- Inner shell of a toy robot's right leg. It joins hip, outer shell and shoe.
- Datum: floor under the leg's seam; x back, y up, z toward the torso.
- Hip bar: 12 mm square with 2 mm corners, along z at (0, 76.5), ending 7 mm past the seam. Its ear, 5.5 mm wide, is centred at x = −12 and ends at z = 1.2 with a pilot for a 2.6 mm screw from outside.
- Torso: face at z = 7.5 from y = 69 to 81, leaning over the leg above. Two 0.9 mm wires enter it at x = 8.2, y = 76.5.
- Outer shell: 4.8 mm bosses at (−13.5, 38.5) and (0, 63.8), 1 mm past the seam, for 2.3 × 6 mm screws with 4.4 mm heads.
- Shoe: hangs on an 18.6 mm disc at (6.5, 21); rim at y = 33.5.
- Motor housing inside: 23 × 18 mm about x = 2.3, capacitor up to y = 58.
- Other leg: beyond z = 35.
- Load: 90 N any way at the sole. 100,000 a year.

The hip is the hard part: 90 N at the floor makes 6.9 N·m at the bar. A sleeve with 1.3 mm walls guides the bar through this half into the outer one. Together they grip it over about 14 mm, with a peak pressure just under 30 MPa. The ear lies in a boss of its own, on a 1.2 mm floor that the hip screw clamps.

The shell is moulded in ABS with 1.6 mm walls, clear of the motor housing. Its hip face follows the torso at 0.4 mm. A notch beside the sleeve lets the wires pass behind the bar without being pinched.

Lower down, a round hole fits the shoe's disc. The strip beneath it is about 3 mm high and carries a quarter of the pull on each side: 22 N / 4.8 mm² = 5 MPa in shear. The pull bends it too: taken as a 12 mm beam held at both ends, 45 N × 12 mm / 8 = 68 N·mm on 1.6 × 3² / 6 = 2.4 mm³ makes 28 MPa, and ABS yields at about 40. Two pads above the shoe's rim keep the foot level.

Two screw wells open on this inner side, where they show least, and their cupped floors align the shells.

The part in build123d (millimetres):

```python
"""Right leg inner. In the comments u, v and w are x, y and z: back, up and toward the torso."""

import math
from bisect import bisect
from collections import namedtuple
from functools import cache
from itertools import accumulate
from build123d import *

WALL = 1.6
PLAY = 0.2  # between moulded pieces
RELIEF, BOLD_RELIEF = 0.6, 0.9  # raised and sunk panels
DRAFT = 1
POD_DRAFT = 1.5
BOSS_DRAFT = 0.6
SHUT_OFF = 4  # the lean of faces on which the mould's halves meet
FAR = 45  # past every skin
Screw = namedtuple("Screw", "d length head head_high pilot boss floor")
LARGE = Screw(2.6, 8, 4.9, 2.16, 2.1, 5.5, 1.5)
SMALL = Screw(2.3, 6, 4.4, 1.91, 1.8, 4.8, 1.3)
HIP_SCREW = LARGE._replace(head=5.6, head_high=1.8)  # washer head
WELL_WALL = 1.1
SPIGOT = 1  # a boss enters its well so far, and so locates the halves
HIP_SIDE = 27.5
HIP_RECESS = [(21.5, 48), (46, 48), (46, 100.8), (HIP_SIDE, 81, 2), (HIP_SIDE, 69, 2), (21.5, 64.6, 1)]
HIP_Z, HIP_SCREW_U, HIP_BOSS_R, HIP_SCOOP_D, HIP_CHEEK_R = 76.5, -12, 4.3, 9, 6
BAR_HALF = 6
BAR_CORNER = 2
BAR_PLAY = 0.1
SOCKET_WALL = 1.3
HIP_FLOOR = 1.2
WIRE_WAY_U, WIRE_WAY_HALF = 9.4, 1.5  # a notch behind the bar
LEG_X = 35
BOOT = [(0, -42.5, 37.3, 24, 2.55, 3.2), (8, -44, 39, 25, 2.55, 3.2), (17, -42.3, 38.5, 24.8, 2.45, 3.2), (26, -34.8, 35.8, 22.8, 2.35, 3),
        (33, -26, 32.3, 20.3, 2.25, 2.7), (41, -19.5, 26, 17.6, 2.3, 2.5), (50, -14.3, 18, 13.8, 2.4, 2.4), (58, -12.6, 15.2, 12.1, 2.4, 2.4),
        (66, -11.8, 13, 11.1, 2.3, 2.3), (76, -13, 13.2, 12.4, 2.3, 2.3), (83.7, -10.5, 10.5, 9.6, 2.2, 2.2), (88, -4.5, 4.5, 4, 2.1, 2.1)]  # v, front, back, half width, fullness before and behind
HEM = [(-50, -5), (50, -5), (50, 34), (26, 31, 4), (23.5, 19, 12), (15, 9.3, 10), (-6, 7.8, 2), (-11, 19, 25), (-18, 29.5, 15), (-28, 37.5), (-50, 37.5)]  # the shin ends at this outline
SHIN_BAND = [(-32, 50), (-15, 39.5, 15), (-8.5, 29, 20), (-2.8, 14, 8), (0, 5), (-32, 5)]
KNEE_CUFF = [(-20, 51.5), (22, 51.5), (22, 63.8), (-20, 63.8)]
KNEE_PAD = [(-9, 53.5, 2), (9.5, 53.5, 2), (9.5, 62, 2), (-9, 62, 2)]
SHIN_PANEL = [(2.5, 49, 1), (-0.3, 29.5, 1), (7, 32.8, 10), (16.5, 31.5, 1), (11.5, 49, 1)]
VENTS = [((-12.5, 38), (-8, 40.3)), ((-9.3, 34.3), (-5.6, 36.3)), ((16, 44), (19.5, 43)), ((18.5, 40.3), (22, 39.3)), ((20.5, 36.5), (24, 35.5))]
VENT_WIDE = 1.3
LEG_SCREWS = [(-13.5, 38.5), (0, 63.8)]
SHOE_RIM, RIM_PADS_U, RIM_PADS_W = 33.5, (-7, 22), 11  # the leg stands on the shoe's rim by pads
DISC_AT = (6.5, 21)
DISC_R = 9.3


def oblong(u0, u1, v0, v1, r=0):
    return [(u0, v0, r), (u1, v0, r), (u1, v1, r), (u0, v1, r)]


def outline(corners, grow=0):
    """A closed wire through corners (u, v) or (u, v, radius), moved outward by grow."""
    points = [Vector(c[0], c[1]) for c in corners]
    hand = math.copysign(1, sum(a.cross(b).Z for a, b in zip(points, points[1:] + points[:1])))
    turns = []
    for k, (point, corner) in enumerate(zip(points, corners)):
        into, out = (point - points[k - 1]).normalized(), (points[(k + 1) % len(points)] - point).normalized()
        bend = math.atan2(into.cross(out).Z, into.dot(out))
        point += (into + out).cross(Vector(0, 0, hand)) * (grow / (1 + into.dot(out)))
        r = max(corner[2] + grow * math.copysign(1, hand * bend), 0.2) if len(corner) > 2 and corner[2] else 0
        reach = r * abs(math.tan(bend / 2))
        turns.append((point - into * reach, point + (out - into).normalized() * (r / math.cos(bend / 2) - r), point + out * reach) if r else (point,))
    edges = []
    for turn, following in zip(turns, turns[1:] + turns[:1]):
        edges += [Edge.make_three_point_arc(*turn)] if len(turn) > 1 else []
        edges.append(Edge.make_line(turn[-1], following[0]))
    return Wire(edges)


def slab(corners, start=-8, end=FAR, grow=0, draft=0, at=Plane.XY):
    """An outline carried along w from start to end. It has its size on w = 0, and widens with w by draft."""
    wires = [outline(corners, grow + w * math.tan(math.radians(draft))).transform_shape(at.offset(w).reverse_transform) for w in (start, end)]
    return Solid.make_loft(wires, ruled=True) if draft else Solid.extrude(Face(wires[0]), at.z_dir * (end - start))


def post(spot, start, end, d, draft=BOSS_DRAFT, at=Plane.XY):
    """A round post, d across at start, that widens toward end by draft."""
    base = Plane(at.from_local_coords((*spot, start)), z_dir=at.z_dir * math.copysign(1, end - start))
    long = abs(end - start)
    return Solid.make_cone(d / 2, d / 2 + long * math.tan(math.radians(draft)), long, base) if draft else Solid.make_cylinder(d / 2, long, base)


def turned(profile):
    """A profile of radii and heights, turned about w."""
    return Solid.revolve(Face(profile if isinstance(profile, Wire) else outline(profile)).rotate(Axis.X, 90).rotate(Axis.Z, 180), 360, Axis.Z)


def spread(points, count):
    """Points at even steps along a chain of points."""
    run = [0, *accumulate((b - a).length for a, b in zip(points, points[1:]))]
    spots = [(min(bisect(run, s := run[-1] * k / count), len(points) - 1), s) for k in range(count + 1)]
    return [points[i - 1] + (points[i] - points[i - 1]) * ((s - run[i - 1]) / (run[i] - run[i - 1])) for i, s in spots]


def blended(rows, count):
    """Rows at even steps on smooth curves through the given ones."""
    steps = [max(math.dist(a[:2], b[:2]), math.dist(a[2:4], b[2:4])) for a, b in zip(rows, rows[1:])]
    knots = [0, *accumulate(steps)]
    rates = [[(q - p) / h for p, q in zip(a, b)] for a, b, h in zip(rows, rows[1:], steps)]
    slopes = [[(p * k + q * h) / (h + k) for p, q in zip(a, b)] for a, b, h, k in zip(rates, rates[1:], steps, steps[1:])]
    slopes = [[2 * p - q for p, q in zip(rates[0], slopes[0])], *slopes, [2 * p - q for p, q in zip(rates[-1], slopes[-1])]]
    for i in range(count):
        k = min(bisect(knots, s := knots[-1] * i / (count - 1)), len(steps)) - 1
        t, h = (s - knots[k]) / steps[k], steps[k]
        yield [(1 + 2 * t) * (1 - t) ** 2 * a + t * (1 - t) ** 2 * h * p + t * t * (3 - 2 * t) * b + t * t * (t - 1) * h * q
               for a, b, p, q in zip(rows[k], rows[k + 1], slopes[k], slopes[k + 1])]


def pod(rows, count, inset=0):
    """A sculpted half body, lofted through count arches. A row gives an arch's two feet on the seam, its depth and its fullness
    (2 is an ellipse; two numbers if its ends differ). Arches and ends lean by the draft, and run on a little behind the seam."""
    lean, net, normals = math.tan(math.radians(POD_DRAFT)), [], []
    run = Vector(rows[-1][:2]) + Vector(rows[-1][2:4]) - Vector(rows[0][:2]) - Vector(rows[0][2:4])
    for i, (u0, v0, u1, v1, depth, *full) in enumerate(blended(rows, count)):
        middle, half = Vector(u0 + u1, v0 + v1) / 2, Vector(u1 - u0, v1 - v0) / 2
        way = half.cross(Vector(0, 0, 1)).normalized()
        up = Vector(0, 0, 1) + way * (math.copysign(lean, way.dot(run)) * (1 - 2 * i / (count - 1)))
        arch = []
        for k in range(201):
            turn, power = k * math.pi / 200, 2 / full[-(k < 100)]
            w = depth * abs(math.sin(turn)) ** power
            arch.append(middle + half * (math.copysign(abs(math.cos(turn)) ** power, math.cos(turn)) * (1 - lean * w / half.length)) + up * w)
        arch = spread(arch, 12)
        step, slant = (arch[1] - arch[0]).length, half.normalized() * lean
        net.append([arch[0] + (slant - up) * step, *arch, arch[-1] - (slant + up) * step])
        normals.append(up.cross(half).normalized())

    def facing(i, j):
        return (net[min(i + 1, count - 1)][j] - net[max(i - 1, 0)][j]).cross(net[i][min(j + 1, 14)] - net[i][max(j - 1, 0)]).normalized()

    inward = -math.copysign(1, facing(count // 2, 7).Z) * inset
    net = [[p + facing(i, j) * inward for j, p in enumerate(arch)] for i, arch in enumerate(net)]
    for i in (0, -1):
        centre = sum(net[i], Vector()) / len(net[i])
        net[i] = [p - normals[i] * (p - centre).dot(normals[i]) for p in net[i]]
    return Solid.make_loft([Wire([Edge.make_spline(arch, parameters=list(range(len(arch)))), Edge.make_line(arch[-1], arch[0])]) for arch in net])


def behind():
    """All that lies behind the seam."""
    return Solid.make_box(400, 400, 60, Plane((-200, -200, -60)))


def shell(skin, hollow):
    with BuildPart() as half:
        add(skin)
        add(hollow, mode=Mode.SUBTRACT)
    return half.part


def bosses(screw, spots, tip):
    return [post(spot, tip, FAR, screw.boss) for spot in spots]


def pilots(screw, spots, tip, end):
    return [post(spot, tip - 0.5, end, screw.pilot, -BOSS_DRAFT) for spot in spots]


def wells(screw, spots, tip):
    return [post(spot, screw.floor - tip, FAR, screw.head + 0.6) for spot in spots]


def well_walls(screw, spots, tip):
    return [post(spot, -tip - SPIGOT, FAR, screw.head + 0.6 + 2 * WELL_WALL) for spot in spots]


def well_floors(screw, spots, tip):
    cup, hole = screw.boss / 2 + PLAY / 2, screw.d / 2 + 0.15
    profile = [(0, -SPIGOT - 0.5), (cup + 0.15, -SPIGOT - 0.5), (cup, 0), (hole, 0), (hole, screw.floor), (0, screw.floor)]
    return [Pos(*spot, -tip) * turned(profile) for spot in spots]


SIDEWAYS = Plane((0, 0, 0), x_dir=(0, 1, 0), z_dir=(1, 0, 0))  # outlines in v and w, carried along u
BAR_SOCKET = oblong(-BAR_HALF, BAR_HALF, -BAR_HALF, BAR_HALF, BAR_CORNER)
EAR_HALF = HIP_SCREW.boss / 2
BAR_EAR = [(1 - BAR_HALF, -EAR_HALF - 0.2), (1 - BAR_HALF, EAR_HALF + 0.2), *((HIP_SCREW_U - EAR_HALF, side * EAR_HALF, EAR_HALF - 0.1) for side in (1, -1))]


@cache
def boot_body(inset=0, rows=len(BOOT)):
    return pod([(front, v, back, v, *rest) for v, front, back, *rest in BOOT[:rows]], 20 if rows == len(BOOT) else 12, inset)


def wire_notch():
    """The motor's wires are threaded through the hip bar's sleeve, and then laid aside into this notch."""
    notch = [(BAR_HALF - 1, -WIRE_WAY_HALF), (WIRE_WAY_U, -WIRE_WAY_HALF, 0.8), (WIRE_WAY_U, WIRE_WAY_HALF, 0.8), (BAR_HALF - 1, WIRE_WAY_HALF)]
    return slab(notch, -1, LEG_X - HIP_SIDE, 0.3, -SHUT_OFF, Plane((0, HIP_Z, 0)))


def vent(start, end):
    along = (Vector(end) - Vector(start)).normalized()
    across = along.cross(Vector(0, 0, VENT_WIDE / 2))
    return [(*tuple(Vector(p) + across * side)[:2], 0.4) for p, side in ((start, 1), (end, 1), (end, -1), (start, -1))]


@cache
def leg_half(outer):
    """The hip bar passes through a sleeve in the inner half into a socket in the outer one. Its ear lies in the inner half's boss."""
    hip, screw, rim = Plane((0, HIP_Z, 0)), (HIP_SCREW_U, HIP_Z), HIP_BOSS_R - EAR_HALF
    sleeve = slab(BAR_SOCKET, -1, 14, BAR_PLAY + SOCKET_WALL, BOSS_DRAFT, hip)
    torso_side = [(v, LEG_X - u, *r) for u, v, *r in HIP_RECESS[2:]]  # the inner half follows the torso's hip recess
    torso_side += [(torso_side[-1][0], 20), (torso_side[0][0], 20)]
    with BuildPart() as skin:
        add(boot_body())
        add([boot_body(-BOLD_RELIEF) & slab(panel, -1.5, draft=-BOSS_DRAFT) for panel in [SHIN_BAND, KNEE_CUFF] + [SHIN_PANEL] * outer])
        if outer:
            add(boot_body(-2 * BOLD_RELIEF) & slab(KNEE_PAD, 4))
            add([slab(vent(*ends), 4) - boot_body(RELIEF) for ends in VENTS], mode=Mode.SUBTRACT)
            add(slab(BAR_EAR, -1.5, HIP_SCREW.floor, rim, -DRAFT, hip))
            add([post(screw, HIP_SCREW.floor, 20, HIP_SCOOP_D, POD_DRAFT), post((0, HIP_Z), 8, 20, 2 * HIP_CHEEK_R, 0) - boot_body(RELIEF)], mode=Mode.SUBTRACT)
        else:
            add(slab(BAR_EAR, -1.5, 9, rim, -BOSS_DRAFT, hip))
            add([slab(torso_side, -20, 20, 0.4, at=SIDEWAYS), *wells(SMALL, LEG_SCREWS, -SPIGOT)], mode=Mode.SUBTRACT)
            add([slab(BAR_SOCKET, -2, 14, BAR_PLAY, BOSS_DRAFT, hip), slab(BAR_EAR, HIP_FLOOR, 14, BAR_PLAY, BOSS_DRAFT, hip)], mode=Mode.SUBTRACT)
    with BuildPart() as hollow:
        add(boot_body(WALL))
        add([slab(HEM, -2, draft=-DRAFT), post(DISC_AT, 15, 30, 2 * (DISC_R + PLAY) + 0.2, -DRAFT)])
        add([slab(oblong(u - 3, u + 3, SHOE_RIM + 0.25, SHOE_RIM + 2), RIM_PADS_W, 25, -0.25, BOSS_DRAFT) for u in RIM_PADS_U], mode=Mode.SUBTRACT)
        if outer:
            add([sleeve - slab(BAR_SOCKET, -2, 15, BAR_PLAY, -BOSS_DRAFT, hip), post(screw, -1, 20, HIP_SCOOP_D + 2 * SOCKET_WALL, POD_DRAFT)
                 - slab(BAR_SOCKET, -2, 21, BAR_PLAY, -BOSS_DRAFT, hip)], mode=Mode.SUBTRACT)
        else:
            add([slab(torso_side, -20, 20, 0.4 + WALL, at=SIDEWAYS), sleeve, slab(BAR_EAR, -1, 14, rim, BOSS_DRAFT, hip)], mode=Mode.SUBTRACT)
            add(wire_notch())
        add(post(screw, -1, 2, HIP_SCREW.d + 0.3, 0))
        add(behind())
        if outer:
            add(bosses(SMALL, LEG_SCREWS, -SPIGOT), mode=Mode.SUBTRACT)
            add(pilots(SMALL, LEG_SCREWS, -SPIGOT, 9))
        else:
            add(well_walls(SMALL, LEG_SCREWS, -SPIGOT), mode=Mode.SUBTRACT)
            add(well_floors(SMALL, LEG_SCREWS, -SPIGOT))
    return skin.part, hollow.part


result = shell(*leg_half(False))
```
